In this toy a lever pushes water out of a cylinder. We need the piston and its connection to the lever, 120,000 a year.

The cylinder's bore is 12.4 mm, and the stroke 27 mm. A rubber ring with two lips, 5 mm long, seals it; it needs a groove 7 mm across and 2.2 mm wide and can be stretched over a nose. The water port is a small hole in the bore's wall, beside the last millimetres before the closed end, and must stay open. At the mouth is a cap with a 6.25 mm round hole, widened by a slot of 7.85 x 4.25 mm; it goes on over the rod.

The lever's pin is 3.6 mm across, between faces 4.5 mm apart, and sits 51 mm from the piston's back. Working pressure is 2 bar, and 7 bar when a child forces it. The cylinder swings as the lever moves.

At 7 bar the bore gives 0.7 x 121 = 85 N of push. The stem is a cross of 1.6 mm ribs, 6 mm over all. It buckles near 300 N over 51 mm and has no thick core to sink in the mould.

Piston and rod are one acetal moulding, which slides well in a plastic bore and leaves no joint to leak or loosen. A side core hollows the piston, so about 1.1 mm of wall is left under the groove.

Behind the seal a flange with 0.17 mm of clearance guides the piston. Ahead of it are two pads. With the flange they keep both lips on the bore when the rod is far out and the swinging cylinder tips it. Flats on the pads leave the port open, and the seal is buttoned over one pad and then the other.

The eye is 7.6 mm across and 4 mm thick, to pass the cap's slot.

CAD program (FreeCAD, mm):

```python
"""Rod."""

import FreeCAD as App
import Part
from FreeCAD import Vector
from math import acos, cos, radians, sin, tan

DRAFT = 1
BOSS_DRAFT = 0.5
PLAY = 0.25  # on the diameter of a running fit
LEAD_IN = 0.3
PIN_D = 3.6  # trunnions and link pins
MASTER_BORE = 12.4
PISTON_LENGTH, PISTON_GUIDE, PISTON_FACE = 9, 1.3, 6.7  # from its back: to its nose, along its guide flange, to its front disc
PISTON_CLEAR = 0.17  # round the guide flange
NOSE_PAD = (5, 0.25, 0.55)  # each guide pad ahead of the seal: wide, clear of the bore, and the depth of its flat
GROOVE_X, GROOVE_WIDTH, GROOVE_DEPTH = -4.2, 2.2, 2.7  # for the seal; its depth is from the bore
ROD_D, ROD_WEB, EYE_D, EYE_WIDTH = 6, 1.6, 7.6, 4
ROD_LENGTH = 51

X_AXIS = Vector(1, 0, 0)


def rect(x0, y0, x1, y1, z):
    points = [Vector(x0, y0, z), Vector(x1, y0, z), Vector(x1, y1, z), Vector(x0, y1, z)]
    return Part.makePolygon(points + points[:1])


def belt(x0, r0, x1, r1, z):
    """The outline of a belt laid anticlockwise round two wheels on the x axis."""
    side = acos((r0 - r1) / (x1 - x0))
    a = Vector(x0 + r0 * cos(side), -r0 * sin(side), z)
    b = Vector(x1 + r1 * cos(side), -r1 * sin(side), z)
    c = Vector(b.x, -b.y, z)
    d = Vector(a.x, -a.y, z)
    return Part.Wire([
        Part.LineSegment(a, b).toShape(),
        Part.Arc(b, Vector(x1 + r1, 0, z), c).toShape(),
        Part.LineSegment(c, d).toShape(),
        Part.Arc(d, Vector(x0 - r0, 0, z), a).toShape(),
    ])


def turned(profile):
    """A profile of (radius, place along the axis), revolved about X."""
    points = [Vector(x, r, 0) for r, x in profile]
    face = Part.Face(Part.makePolygon(points + points[:1]))
    return face.revolve(Vector(0, 0, 0), X_AXIS, 360)


def lens(outline, half):
    """A sketch drawn to both sides of the parting, with draft each way. outline(inset, z) gives its wire."""
    inset = half * tan(radians(DRAFT))
    upper = Part.makeLoft([outline(0, 0), outline(inset, half)], True, True)
    lower = Part.makeLoft([outline(0, 0), outline(inset, -half)], True, True)
    return upper.fuse(lower).removeSplitter()


def piston_hollow(bore):
    """The side core that hollows a piston from its nose."""
    r0, nose, end = (bore - 2 * GROOVE_DEPTH - 2.2) / 2, 0.1 - PISTON_LENGTH, -1.6
    r1 = r0 - (end - nose) * tan(radians(BOSS_DRAFT))
    core = Part.makeCone(r0, r1, end - LEAD_IN - nose, Vector(nose, 0, 0), X_AXIS)
    tip = Part.makeCone(r1, r1 - LEAD_IN, LEAD_IN, Vector(end - LEAD_IN, 0, 0), X_AXIS)
    return core.fuse(tip)


def piston_skin(bore):
    """(radius, x) from a piston's back at x = 0 to its front disc: a flange that guides it, and the seal's groove."""
    r, back, front = bore / 2, GROOVE_X + GROOVE_WIDTH / 2, GROOVE_X - GROOVE_WIDTH / 2
    return [(0, 0), (r - 0.4, 0), (r - PISTON_CLEAR, -0.25), (r - PISTON_CLEAR, -PISTON_GUIDE), (r - 1.4, -PISTON_GUIDE - 0.05), (r - 1.4, back + 0.03), (r - GROOVE_DEPTH, back),
            (r - GROOVE_DEPTH, front), (r - 1.4, front - 0.03), (r - 1.4, -PISTON_FACE)]


def piston_head(bore):
    """A rod's head. The seal is stretched over its cone."""
    return turned([*piston_skin(bore), (bore / 2 - GROOVE_DEPTH - 0.2, 0.1 - PISTON_LENGTH), (0, 0.1 - PISTON_LENGTH)])


def nose_pads(bore):
    """Two pads ahead of the seal, in the plane that the cylinder swings in. With the flange they keep both lips on the bore when the rod is far out.
    Their flats leave the port open, and the seal is buttoned over one and then the other."""
    (wide, clear, flat), r, back, root = NOSE_PAD, bore / 2, -PISTON_FACE - 0.3, bore / 2 - GROOVE_DEPTH
    ring = turned([(root, back), (r - clear, back - 0.05), (r - clear, back - 0.8), (root, 0.2 - PISTON_LENGTH)])

    def outline(inset, z):
        return rect(-PISTON_LENGTH - 1 + inset, flat - r + inset, -inset, r - flat - inset, z)

    return ring.common(lens(outline, wide / 2))


def cross_stem(x0, x1, d=ROD_D):
    """A cross-ribbed stem along x."""
    reach, web = d / 2 + 1, ROD_WEB / 2
    flat = Part.makeBox(x1 - x0, 2 * reach, ROD_WEB, Vector(x0, -reach, -web))
    upright = Part.makeBox(x1 - x0, ROD_WEB, 2 * reach, Vector(x0, -web, -reach))
    cross = flat.fuse(upright).removeSplitter()
    return cross.common(Part.makeCylinder(d / 2, x1 - x0, Vector(x0, 0, 0), X_AXIS)).removeSplitter()


def rod_eye(length):
    """The eye, with its neck onto the stem."""
    def outline(inset, z):
        return belt(length - EYE_D / 2 - 2, ROD_D / 2 - 0.2 - inset, length, EYE_D / 2 - inset, z)

    return lens(outline, EYE_WIDTH / 2)


length = ROD_LENGTH
bore = MASTER_BORE

rod = cross_stem(-0.5, length - EYE_D / 2 - 2)
rod = rod.fuse(piston_head(bore)).cut(piston_hollow(bore))
rod = rod.fuse(nose_pads(bore))
rod = rod.fuse(rod_eye(length))
rod = rod.cut(Part.makeCylinder((PIN_D + PLAY) / 2, 2 * EYE_WIDTH, Vector(length, 0, -EYE_WIDTH)))

result = rod.removeSplitter()
Part.show(result)
```
